- This is the fixed end stop of a powered hip joint, for when the controller fails.
- Datum: the joint's axis; angles count from the middle of the stop.
- It stands on a 3 mm steel cap over an aluminium housing. The solid ring beneath runs from 76 to 92 mm diameter. An encoder head fills a 12.4 mm wide gap in the cap at the middle, and the nearest cap screws stand at ±45°.
- The moving link is 10 mm thick and lies beside the cap. Its notch has a floor 32 mm from the axis.
- At each end of travel the link's face arrives at ±44° and meets a rubber pad, 10 x 10 mm and 10 mm thick, centred 40 mm from the axis. This part backs both pads.
- Load: 370 Nm about the axis, estimated, rarely.
- 100 a year.

370 Nm at the pads' 40 mm radius is 9,250 N, or 92 MPa on a 10 x 10 mm face. Aluminium would bear that, but the dowels press much harder on the edges of their holes, so I cut the block from 10 mm 42CrMo4 plate by laser.

Each end face lies 10 mm back from the 44° line, parallel to it, and is about 12 mm long, so the pad is fully backed. The inner edge is an arc of 35.5 mm radius, 3.5 mm clear of the notch floor.

Screws alone would slip, so two 4 mm hardened dowels take the force. They stand at 42 mm radius, the middle of the ring, and ±24°. The one nearer the struck pad sees about 7,400 N: 590 MPa in shear, which calls for a through-hardened pin, and 185 MPa against its hole. Two countersunk M3 screws at ±13.5° only hold the block down; they clear the encoder's gap. The dowel holes are reamed through block, cap and housing together, so both dowels bear at once.

The part in build123d (millimetres):

```python
"""Stop block.

The joint's axis is z; the stop's middle lies on +y and its front on +x. It is drawn upside down: the face that stands on the cap is the upper one, at z = 0.5.
"""

import math
from build123d import *

BOTH = (-1, 1)
CLEAR = {3: 3.4, 4: 4.5, 5: 5.5, 6: 6.6, 8: 9.0}
SUNK_HEAD = 2.24
LINK = 10
LINK_R = 45
STOP_R = 35.5
STOP_ANGLE = 44
STOP_SCREW_ANGLE = 13.5
BUMPER = 10
DOWEL_D = 4
DOWEL_ANGLE = 24
CAP_Z = 0.5
CAP_CIRCLE = 84
STOP_ANGLES = [90 + k * STOP_SCREW_ANGLE for k in BOTH]
DOWELS = [(k * CAP_CIRCLE / 2 * math.sin(math.radians(DOWEL_ANGLE)), CAP_CIRCLE / 2 * math.cos(math.radians(DOWEL_ANGLE))) for k in BOTH]
HOUSING_D = 92
DOWN = (0, 0, -1)


def polar(r, angle):
    return r * math.cos(math.radians(angle)), r * math.sin(math.radians(angle))


def turned(x, y, angle):
    c, s = polar(1, angle)
    return x * c - y * s, x * s + y * c


def facing(point, way):
    """A place whose z points along way."""
    return Plane(point, z_dir=way).location


def rounded(corners):
    """A polygon of (x, y) or (x, y, radius) corners."""
    face = Face(Wire.make_polygon([c[:2] for c in corners]))
    face = face if face.normal_at().Z > 0 else -face
    for x, y, *radius in corners:
        if radius:
            face = face.fillet_2d(radius[0], [face.vertices().sort_by_distance((x, y, 0))[0]])
    return face


def sunk(d, depth=None):
    """A hole for an ISO 10642 screw, whose head is flush."""
    CounterSinkHole(CLEAR[d] / 2, SUNK_HEAD * d / 2, depth, counter_sink_angle=90)


def behind_bumper(r):
    """A point of the face that the front bumper is bonded to."""
    return turned(r, BUMPER, 90 - STOP_ANGLE)


half = [(*behind_bumper(LINK_R + 2), 1), (DOWELS[1][0], HOUSING_D / 2 + 1, 10)]

with BuildPart() as block:
    with BuildSketch(Plane.XY.offset(CAP_Z - LINK)):
        corners = [behind_bumper(STOP_R - BUMPER), *half]
        add(rounded(corners + [(-c[0], *c[1:]) for c in reversed(corners)]))
        Circle(STOP_R, mode=Mode.SUBTRACT)
    extrude(amount=LINK)
    with Locations(*[facing((*polar(CAP_CIRCLE / 2, a), CAP_Z - LINK), DOWN) for a in STOP_ANGLES]):
        sunk(3)
    with Locations(*DOWELS):
        Hole(DOWEL_D / 2)

result = block.part
```
